Two of these hold a 0.5 kg fan unit in a door's cutout; that makes 100,000 a year. The unit is pushed in from outside with 150 N at most, without tools, and must then sit behind any painted sheet from 0.8 to 3 mm with no more than 0.5 mm of slack.

Each lies in a channel of the frame. Measure from the channel's floor at its rear wall. The channel is 118 mm long and 17.8 mm from rear to front wall. Its floor is level for 3.5 mm, then rises 0.93 mm to the front. The cutout's edge passes 5.8 mm above the floor, and the sheet's outer face is level with the front wall. The rear wall, 2.2 mm thick, has a central dovetail notch, 14.8 mm wide inside and 16.2 mm outside, and at ±22 mm two eyes, 4.6 mm wide and 1.8 mm high, on the floor. Flame class V-0.

The part has to spring past the cutout's edge, then fill the gap behind sheets that differ by 2.2 mm. Two curved wings do it, each 16 mm wide and 0.9 mm thick. Their heads have five steps, 0.5 mm apart, for walls up to 3.3 mm with paint.

Free, the wings stand 2.6 mm past the edge. Pressing them in over 10.2 mm of length strains the root by about 1.5 x 0.9 x 2.6 / 10.2² = 3.4%, so the material is PA6 V0, injection moulded.

The wings grow from a bar of 50 x 4.3 x 3.5 mm, cored to 1.2 mm walls. A dovetail tongue keys it into the notch, and two barbs 0.7 mm deep snap into the eyes. Between the wings a foot reaches to 0.1 mm from the front wall; it keeps the bar from tipping and the barbs in their eyes.

CAD program (FreeCAD, mm):

```python
"""Wall clip. Y = 0 lies on the channel's floor, Z = 0 on its rear wall."""

import math

import FreeCAD as App
import Part
from FreeCAD import Vector

PLAY = 0.15
BREAK = 0.4
CUTOUT = 125
COLLAR = 124
COLLAR_DRAFT = 3
REAR_Z, FLOOR, CHANNEL = -20, 2.2, 4.4
FLOOR_Z = REAR_Z + FLOOR
COLLAR_SLOPE = math.tan(math.radians(COLLAR_DRAFT))
CHANNEL_Y = COLLAR / 2 - CHANNEL + FLOOR_Z * COLLAR_SLOPE
CLIP_L, CLIP_H, CLIP_W, CLIP_WALL = 50, 4.3, 3.5, 1.2
TONGUE_W, TONGUE_FLARE = 14.5, 0.7
WING_W, WING_T, WING_MID, WING_HEAD, WING_TIP = 16, 0.9, (5.4, 8.5), 1.6, 0.9
SHEETS = (3.3, 2.8, 2.3, 1.8, 1.3)  # the thickest wall that each step takes
STEP_ANGLE = 2.4
WING_PRELOAD = 2
BARB_X = 22
BARB_W = 4
BARB_H = 1.5
BARB_OUT = 0.7
FOOT_W = 17.4
FOOT_PLAY = 0.1
MARK_D, MARK_PITCH = 2.6, 19.5
WING_ROOT = Vector(0, CLIP_H - WING_T / 2, CLIP_W)


def clip_tongue(grow=0):
    """The dovetail that keys a clip into its channel's rear wall, in XZ."""
    neck = TONGUE_W / 2 + grow
    return [
        Vector(-neck - TONGUE_FLARE, 0, REAR_Z),
        Vector(neck + TONGUE_FLARE, 0, REAR_Z),
        Vector(neck, 0, FLOOR_Z),
        Vector(-neck, 0, FLOOR_Z),
    ]


def wing_section():
    """The wing's back, steps and underside, in YZ. Each step meets the cutout's edge once the wing has swung in to it."""
    def edge(depth, steps_out):
        arm = Vector(0, CUTOUT / 2 - CHANNEL_Y, -FLOOR_Z - depth) - WING_ROOT
        swing = App.Rotation(Vector(1, 0, 0), -WING_PRELOAD - steps_out * STEP_ANGLE)
        return WING_ROOT + swing.multVec(arm)

    steps = [edge(sheet, len(SHEETS) - k - inner) for k, sheet in enumerate(SHEETS) for inner in (0, 1)]
    back = [Vector(0, CLIP_H, CLIP_W), Vector(0, *WING_MID), steps[0]]
    underside = [point - Vector(0, t, 0) for point, t in zip(back, (WING_T, WING_T, WING_HEAD))]
    return back, steps + [edge(BREAK, 0), edge(BREAK, 0) - Vector(0, WING_TIP, 0)], underside


def prism(points, along):
    """The closed polygon through the points, extruded."""
    return Part.Face(Part.makePolygon(points + points[:1])).extrude(along)


back, steps, underside = wing_section()

body = Part.makeBox(CLIP_L, CLIP_H, CLIP_W, Vector(-CLIP_L / 2, 0, 0))
tongue = prism(clip_tongue(), Vector(0, CLIP_H, 0)).translated(Vector(0, 0, -FLOOR_Z))
body = body.fuse(tongue).removeSplitter()

# cored from below
core_l, core_w = CLIP_L - 2 * CLIP_WALL, CLIP_W - 2 * CLIP_WALL
core = Part.makeBox(core_l, CLIP_H - CLIP_WALL, core_w, Vector(-core_l / 2, 0, CLIP_WALL))
slot_l, slot_w = TONGUE_W - 2 * CLIP_WALL, CLIP_W + FLOOR - 2 * CLIP_WALL
slot = Part.makeBox(slot_l, CLIP_H - CLIP_WALL, slot_w, Vector(-slot_l / 2, 0, CLIP_WALL - FLOOR))
body = body.cut(core.fuse(slot).removeSplitter())

# wing
outline = Part.Wire(
    [Part.Arc(*back).toShape()]
    + Part.makePolygon(steps + [underside[-1]]).Edges
    + [Part.Arc(*underside[::-1]).toShape(), Part.makeLine(underside[0], back[0])]
)
wing = Part.Face(outline).extrude(Vector(WING_W, 0, 0))
wings = [wing.translated(Vector(x, 0, 0)) for x in (-CLIP_L / 2, CLIP_L / 2 - WING_W)]

# barb
barb = prism(
    [Vector(0, 0, 0), Vector(0, BARB_H, 0), Vector(0, BARB_H, -BARB_OUT)],
    Vector(BARB_W, 0, 0),
)
barbs = [barb.translated(Vector(x - BARB_W / 2, 0, 0)) for x in (-BARB_X, BARB_X)]

# a foot keeps the wings from tipping in, and butts on the channel's front wall
toe, rise = -FLOOR_Z - FOOT_PLAY, COLLAR / 2 - CHANNEL - CHANNEL_Y
foot = prism(
    [Vector(0, 0, CLIP_W), Vector(0, CLIP_WALL, CLIP_W), Vector(0, CLIP_WALL + rise, toe), Vector(0, rise, toe)],
    Vector(FOOT_W, 0, 0),
).translated(Vector(-FOOT_W / 2, 0, 0))

clip = body.multiFuse(wings + barbs + [foot]).removeSplitter()

# ejector marks
for x in (-MARK_PITCH, 0, MARK_PITCH):
    clip = clip.cut(Part.makeCylinder(MARK_D / 2, PLAY, Vector(x, CLIP_H - PLAY, CLIP_W / 2), Vector(0, 1, 0)))

result = clip
Part.show(result)
```
